Inside a dry thruster's tube, one part has to hold the front bearing in its seat and carry the motor's driver board, whose heat must reach the tube. Quantity: 240 a year.

Zero is the bearing's front face; positive is toward the nose.

- Bearing: outer ring 26 mm across, in a cross wall whose face lies at −0.05 mm. The wall has three M3 threads on a 17 mm radius, at 30°, 150° and 270°.
- The shaft's end screw, with a 12 mm washer, reaches +5 mm and turns.
- Tube bore: 56 mm, aluminium, cooled by the sea.
- Board: 54 mm across, two M2.5 screws on a 24.5 mm radius at 0° and 180°. Solder joints within 43 mm need 2.5 mm of room behind it. It must lie no further out than +10 mm.
- The motor's plug, which needs a 15 × 10 mm opening, passes 19.5 mm off the axis at 90°.

The bearing pushes toward the nose with up to 493 N.

This part is both clamp and heat path, so I turn it from 6061 as one 8 mm disc.

A land on its back presses on the bearing's outer ring. The wall lies 0.05 mm further back, so even a flat back would close on a ring of full width first. But an ordinary bearing may be 0.12 mm narrower than its nominal width: a flat back then stops on the wall and leaves the ring up to 0.07 mm of play. So the back face is turned 0.15 mm lower everywhere outside 25.5 mm across, and the land left inside reaches into the seat and always clamps the ring. With the narrowest ring, 0.08 mm is still free between plate and wall. The bore is 22 mm: it leaves the land 1.75 mm of the ring all round and clears the turning washer. Three countersunk M3 screws share 493 N, which is 33 MPa each.

On the nose side a recess, 44 mm across and 3 mm deep, makes room for solder joints and leaves 4.85 mm of plate for the screws. The board lies on the outer rim. Heat crosses from there to the tube through a gap of only 0.03 mm a side, filled with paste; the disc is 55.94 mm across for that reason.

The slot for the plug and the screw holes are milled and drilled afterwards. The M2.5 threads are blind, in the rim's full thickness.

CAD program (build123d, mm):

```python
"""Bearing plate. Clamps the front bearing's outer ring, which takes the thrust both ways. The driver board lies on its rim; heat paste fills the gap to the tube's wall. The bearing's front face lies at z = 48, and z runs away from the nose."""

import math
from build123d import *

PITCH = {2: 0.4, 2.5: 0.45, 3: 0.5, 4: 0.7, 5: 0.8, 6: 1, 8: 1.25, 10: 1.5, 11.11: 1.27, 16: 2}  # ISO 261 coarse, and 7/16-20 UNF
CLEAR = {2.5: 2.9, 3: 3.4, 4: 4.5, 5: 5.5, 6: 6.6, 8: 9}  # ISO 273 medium
SLIP = 0.06
BODY_BORE = 56
PLATE_Z = 40
PLATE_T = 8
PLATE_RECESS = (44, 3)
PLATE_LAND = (25.5, 0.15)  # across and height: it reaches into the seat, and clamps a narrow bearing too
PLATE_SCREW_R = 17
WALL_END = 58
LIP_BORE = 22
DRIVER_SCREW_R = 24.5
PHASE_SLOT_AT = (0, 19.5)
PHASE_SLOT = (15, 10)
CUT = Mode.SUBTRACT
Z = Vector(0, 0, 1)
FLIP = Rot(180, 0, 0)


def sin(degrees):
    return math.sin(math.radians(degrees))


def cos(degrees):
    return math.cos(math.radians(degrees))


def polar(radius, angle):
    return radius * cos(angle), radius * sin(angle)


def circle_of(radius, count, first=0):
    return [polar(radius, first + 360 * k / count) for k in range(count)]


def cham(size):
    return "chamfer", size


def outline(corners):
    """A face through corners (x, y); cham(), or ("round", radius), as a third entry breaks that corner."""
    spots, pieces = [Vector(c[0], c[1]) for c in corners], []
    for k, corner in enumerate(corners):
        here = spots[k]
        if len(corner) == 2:
            pieces.append([here])
            continue
        kind, size = corner[2]
        back, on = (spots[k - 1] - here).normalized(), (spots[(k + 1) % len(spots)] - here).normalized()
        half = back.get_angle(on) / 2
        run = size if kind == "chamfer" else size * cos(half) / sin(half)
        crown = [here + (back + on).normalized() * (size / sin(half) - size)] if kind == "round" else []
        pieces.append([here + back * run, *crown, here + on * run])
    edges = []
    for piece, following in zip(pieces, pieces[1:] + pieces[:1]):
        if len(piece) > 1:
            edges.append(Edge.make_three_point_arc(*piece) if len(piece) == 3 else Edge.make_line(*piece))
        if (following[0] - piece[-1]).length > 1e-6:
            edges.append(Edge.make_line(piece[-1], following[0]))
    face = Face(Wire(edges))
    return face if face.normal_at().Z > 0 else -face


def half_section(corners):
    """The face that is revolved about Z, from corners (diameter, z)."""
    return Plane.XZ * outline([(d / 2, *rest) for d, *rest in corners])


def tapped(d, depth):
    """The room of a blind tapped hole below z = 0; the core is drilled two pitches deeper."""
    core, floor = round(d - PITCH[d], 2), -depth - 2 * PITCH[d]
    return Solid.revolve(half_section([(0, 0), (d, 0), (d, -depth), (core, -depth), (core, floor), (0, floor - 0.18 * core)]), 360, Axis.Z)


def countersunk(d, depth):
    """The room of an ISO 10642 screw below z = 0."""
    head, hole = 2.24 * d, CLEAR[d]
    return Solid.revolve(half_section([(0, 0), (head, 0), (hole, (hole - head) / 2), (hole, -depth), (0, -depth)]), 360, Axis.Z)


DRIVER_HOLES = circle_of(DRIVER_SCREW_R, 2)
PLATE_HOLES = circle_of(PLATE_SCREW_R, 3, 30)
PLATE_END = PLATE_Z + PLATE_T
PLATE_FLOOR = PLATE_Z + PLATE_RECESS[1]
DRIVER_THREAD = (2.5, 5)


def phase_slot():
    with BuildSketch() as slot:
        with Locations(PHASE_SLOT_AT):
            SlotOverall(*PHASE_SLOT)
    return slot.sketch


d, recess = BODY_BORE - SLIP, PLATE_RECESS[0]
with BuildPart() as plate:
    revolve(half_section([(d, PLATE_Z, cham(0.4)), (d, PLATE_END - PLATE_LAND[1], cham(0.6)), (PLATE_LAND[0], PLATE_END - PLATE_LAND[1]),
                          (PLATE_LAND[0], PLATE_END), (LIP_BORE, PLATE_END), (LIP_BORE, PLATE_FLOOR), (recess, PLATE_FLOOR), (recess, PLATE_Z)]), Axis.Z)
    extrude(phase_slot(), WALL_END, dir=Z, mode=CUT)
    with Locations(*(Pos(x, y, PLATE_FLOOR) * FLIP for x, y in PLATE_HOLES)):
        add(countersunk(3, PLATE_T), mode=CUT)
    with Locations(*(Pos(x, y, PLATE_Z) * FLIP for x, y in DRIVER_HOLES)):
        add(tapped(*DRIVER_THREAD), mode=CUT)

result = plate.part
```
